Each half of a survey drone's V-tail has a carbon spar tube, 12 mm outside and 10 mm inside, whose end sits 20 mm deep in a printed nylon block on the boom; this part extends the tube so that one M4 screw can hold the tail half there and be taken out in the field. Measured from the tube's end face, the block's bore is 12.2 mm wide for the first 2.3 mm and 10.2 mm wide down to 25.5 mm, and the screw crosses the axis at 15 mm, square to the tail panel. A dowel 63 mm ahead of the tube keeps the tail half from turning in the block. Air loads put at most 80 N on the joint in any direction, between -20 and 40 °C, and 120 are needed a year.

The screw must always meet its hole, so the pin needs a positive stop against the tube. I turn it from 7075-T6 bar, 50 mm long: 25 mm is bonded in the tube and 25 mm stands out into the block. The shank is 9.9 mm, which leaves a 0.05 mm bond line all round in the 10 mm tube.

A collar 2 mm thick butts on the tube's end and fixes the depth. At 11.9 mm it is no wider than the tube, so it follows it into the 12.2 mm bore. The cross hole is 4.2 mm, 15 mm from the collar's seat, and is drilled in a jig. The collar doesn't set the hole's angle, and the M4 screw passes only if that is right within about 1°. So the pin is bonded with the tail half in a gauge that has the block's bores for tube and dowel, and a close-fitting peg through gauge and cross hole holds the angle until the glue has set.

Even 80 N at a 15 mm lever gives only 1.2 N m at that hole. On the 36 mm³ left there, that is 33 MPa, far below the alloy's yield of about 500 MPa. Both ends have 1 mm chamfers to lead them in. Anodising separates the aluminium from the carbon.

CAD program (CadQuery, mm):

```python
"""Tail pin. It is bonded into the tail spar as far as its collar, at z = 0, with its cross hole pegged at the screw's angle in a gauge that holds the tail half as the boom's block does."""

import cadquery as cq

SLIDE = 0.1
TAIL_SPAR_D = 12
TAIL_SPAR_X = (85, 735)
TAIL_SCREW_X = 750
PIN_D = 10
PIN_L = 50
PIN_COLLAR, PIN_CROSS_HOLE = 2, 4.2  # of the pin in a tail's root

PIN_CROSS_Z = TAIL_SCREW_X - TAIL_SPAR_X[1]

r, end, collar = (PIN_D - SLIDE) / 2, PIN_L / 2, (TAIL_SPAR_D - SLIDE) / 2
pin = (
    cq.Workplane("XZ")
    .polyline([
        (0, -end), (r - 1, -end), (r, 1 - end), (r, 0), (collar, 0), (collar, PIN_COLLAR - 0.5),
        (collar - 0.5, PIN_COLLAR), (r, PIN_COLLAR), (r, end - 1), (r - 1, end), (0, end),
    ])
    .close()
    .revolve(360, (0, 0, 0), (0, 1, 0))
)
cross_hole = (
    cq.Workplane("YZ", origin=(0, 0, PIN_CROSS_Z))
    .circle(PIN_CROSS_HOLE / 2)
    .extrude(PIN_D, both=True)
)

result = pin.cut(cross_hole)
```
